Two of these drive a small toy car, so 200,000 are needed each year. Distances are from the car's middle, going outward.

- The steel axle lies 14 mm above the floor. Its body is 2.5 mm in diameter as far as a shoulder at 25 mm. From there a knurled length begins on the 2 mm end, which runs on to 34 mm.
- The wheel's middle plane belongs at 27 mm.
- The floor opening is 7.4 mm wide and centred on the wheel. A fixed saddle begins at 30.9 mm. The axle can float by 0.5 mm in all.
- Torque at the axle reaches 3.6 mN m at stall, and one wheel may take it all.
- A hand on the deck may press 15 N on one wheel.
- A child pushes the wheel on without tools or glue. It must run true and stop at the right place by itself.
- Clean, dry floors; low cost; no sharp edges.

A child's hand sets the limit on the press fit, and the stall torque sets its lower end. I therefore let only a short part of the bore grip.

The wheel is moulded in ABS, 28 mm across to suit the axle height and 5 mm wide. That leaves 1.2 mm a side in the floor opening. A 1.6 mm rim stands on a 1.1 mm web, and the tread's edges are rounded.

The hub runs from 4.5 mm inboard of the middle to 3 mm outboard, which ends it 0.9 mm short of the saddle. Its inboard bore, 2.6 mm, slips over the axle's body and keeps the wheel true. A step then meets the shoulder and sets the position. Behind it, 1.5 mm of bore at 1.97 mm grips the knurl. The rest, at 2.1 mm, only guides. Push-on force and slip torque need a test.

The model, in OpenSCAD:

```openscad
// Rear wheel. The origin is the wheel's middle, 27 mm from the car's, and Z runs outward along the axle. The hub slips over the axle's body as far as a step. Behind the step a short land grips, and the rest guides.

$fn = 96;

wall = 1.1;
round_draft = 0.8;
lead_in = 0.3;
wheel_d = 28;
wheel_width = 5;
wheel_rim = 1.6;
hub_d = 4.6;
stub_d = 2.5;
track = 54;
rear_hub_reach = [4.5, 3];  // inboard and outboard of the wheel's middle
shaft_d = 2;
axle_d = 2.5;
axle_shoulder = 25;  // the wheels stop on the shoulders of its body
press_bite = 0.03;
wheel_land = 1.5;
slip_play = 0.1;
tread_fillet = 0.8;
eps = 0.01;

function slope(angle) = tan(angle);

// A round feature about a vertical axis, from [diameter, z] pairs.
module turned(profile) {
    rotate_extrude()
        polygon(concat(
            [[0, profile[0][1]]],
            [for (p = profile) [p[0] / 2, p[1]]],
            [[0, profile[len(profile) - 1][1]]]
        ));
}

// A diameter after a length of draft.
function opened(d, length) = d + 2 * length * slope(round_draft);

// Rim and web of a wheel; the tread falls away from the parting in its middle.
module wheel_section() {
    radius = wheel_d / 2;
    half = wheel_width / 2;
    inner = radius - wheel_rim;

    // The fillet's arc touches the sloping tread and the rim's flat side.
    fall = atan(0.05 / half);
    arc_y = half - tread_fillet;
    arc_x = radius - arc_y * tan(fall) - tread_fillet / cos(fall);
    steps = 24;

    upper = concat(
        [for (i = [0:steps])
            let (a = fall + (90 - fall) * i / steps)
            [arc_x + tread_fillet * cos(a), arc_y + tread_fillet * sin(a)]],
        [[inner + 0.1, half], [inner, wall / 2], [stub_d / 2, wall / 2]]
    );
    lower = [for (i = [len(upper) - 1:-1:0]) [upper[i][0], -upper[i][1]]];
    polygon(concat([[radius, 0]], upper, lower));
}

inboard = rear_hub_reach[0];
outboard = rear_hub_reach[1];
step = axle_shoulder - track / 2;
mouth = axle_d + slip_play;
tight = shaft_d - press_bite;
guide = shaft_d + slip_play;
hole = [
    [mouth + 2 * lead_in, -inboard - eps],
    [mouth + 2 * lead_in, -inboard],
    [mouth, lead_in - inboard],
    [mouth, step],
    [tight, step],
    [tight, step + wheel_land]
];

module wheel() {
    difference() {
        union() {
            rotate_extrude() wheel_section();
            turned([[hub_d, -inboard], [opened(hub_d, inboard), 0], [hub_d, outboard]]);
        }
        turned(concat(hole, [[guide, step + wheel_land + lead_in], [guide, outboard + eps]]));
    }
}

wheel();
```
